Coolant coming back from the user's apparatus enters a chiller's tank through this part. It should stir the tank as well as fill it. Datum: centre of a 13.2 mm hole in the tank's rear wall, on the outer face.

- The wall is 1 mm thick stainless sheet. The joint must be watertight.
- A hose of 13 mm bore comes down vertically, its axis 35.5 mm behind the wall. It needs 20 mm of straight length to grip.
- The tank's floor is 12.5 mm below the datum.
- A cooling coil of 9.5 mm tube runs forward beside the entry, its nearest axis 10.5 mm higher and 9 mm towards the tank's middle.
- The pump draws from an opening in the floor, 13.5 mm in front of the datum and 22 mm to the side.
- About 4 L/min must leave along the coil at roughly 1 m/s.
- Liquid: water or glycol mixture, -15 °C to room temperature.
- Quantity: 1,000 a year.

One bent tube does the whole job, with no seam but the weld at the wall. It is annealed 304, so it welds to the tank and is passivated with it.

The hose and the hole set 13 mm outside. A 2 mm wall leaves a 9 mm bore, and 4 L/min through 63.6 mm² gives 1.05 m/s. A 1 mm wall would give only 0.7 m/s.

The tube reaches 110.5 mm forward of the wall's outer face. Its outlet is then 97 mm past the pump's opening, so warm liquid is not drawn straight back out. It passes the coil with 2.6 mm to spare and the floor with 6 mm.

Outside, one bend of 20 mm radius turns it upward. 15.5 mm stay straight between bend and wall, so the tube enters its hole squarely. The upright leg has 27.5 mm of straight tube, which gives the hose its 20 mm and keeps its end off the bend.

The part in FreeCAD (millimetres):

```python
"""Return tube."""

import FreeCAD as App
import Part
from FreeCAD import Vector

HEIGHT = 559
STAINLESS = 1
TOP_Z = HEIGHT - STAINLESS
PORT_X = 44
PORT_Y = -146
TANK_H = 127
GASKET_GAP = 4
TANK_TOP = TOP_Z - GASKET_GAP
TANK_Z = TANK_TOP - TANK_H - STAINLESS
JET_Z = TANK_Z + 13.5
JET_Y = 0
BARB_D = 13
RETURN_TUBE, RETURN_R, RETURN_TOP = (BARB_D, 2), 20, 487
RETURN_ROUTE = [(-PORT_X, PORT_Y, RETURN_TOP), (-PORT_X, PORT_Y, JET_Z), (-PORT_X, JET_Y, JET_Z)]


def piped(route, r, d, wall):
    """A tube along a route with one square bend, with the route's start as the origin."""
    start, corner, end = [Vector(*p) - Vector(*route[0]) for p in route]
    back = (start - corner).normalize()
    ahead = (end - corner).normalize()
    bend_start = corner + back * r
    bend_end = corner + ahead * r
    bend_mid = corner + (back + ahead) * r - (back + ahead).normalize() * r
    path = Part.Wire([
        Part.LineSegment(start, bend_start).toShape(),
        Part.Arc(bend_start, bend_mid, bend_end).toShape(),
        Part.LineSegment(bend_end, end).toShape(),
    ])

    def swept(radius):
        section = Part.Wire(Part.Circle(start, corner - start, radius).toShape())
        return path.makePipeShell([section], True, False)

    return swept(d / 2).cut(swept(d / 2 - wall))


route = RETURN_ROUTE
r = RETURN_R
size = RETURN_TUBE

result = piped(route, r, *size)
Part.show(result)
```
